- Job: stop rain from running into a drone's body over the top of an arm's root block, where the block's cable channel is open.
- Datum: the block's outer end face, measured inward; heights from the block's top.
- The block is 32 mm wide. Its channel, 26 mm wide, is open at the top from 10 mm inward.
- A plastic hood comes down over the block. Its underside is 3.9 mm above the block at 24 mm from the end face, and 2.6 mm at 6 mm.
- Inside, the hood is about 34 mm wide. Another seal stands across the block from 24 mm inward.
- The hood is lifted off for repairs and must close again without force.
- Outdoors, -10 to 40 °C, jets of water.
- 1,200 a year, four to an aircraft.

The gap tapers from 3.9 to 2.6 mm, so the seal has to give without pushing the hood up. Soft closed-cell foam does that and takes up no water. A moulded rubber wedge would follow the taper, but needs a tool and presses harder.

I make the pad 4 mm thick. The hood barely touches it at the inner end, and squeezes it by (4 - 2.6) / 4 = 35% at the outer end, where the water arrives.

It is 18 mm long, from the other seal at 24 mm out to 6 mm, so it covers the open channel and lands on the solid end of the block. At 32 mm wide it also rests on both side walls. A plain rectangle with 0.5 mm corners comes off a steel-rule die, and is glued to the block so that it stays when the hood is lifted.

CAD program (CadQuery, mm):

```python
"""Root pad. x = 0 is its inner end, 24 mm inward from the block's end face, and +x runs outward; z = 0 lies on the block's top."""

import cadquery as cq

ROOT_W = 32
ROOT_PAD_L = 18
ROOT_PAD_T = 4

result = (
    cq.Workplane("XY")
    .box(ROOT_PAD_L, ROOT_W, ROOT_PAD_T, centered=(False, True, False))
    .edges("|Z")
    .fillet(0.5)
)
```
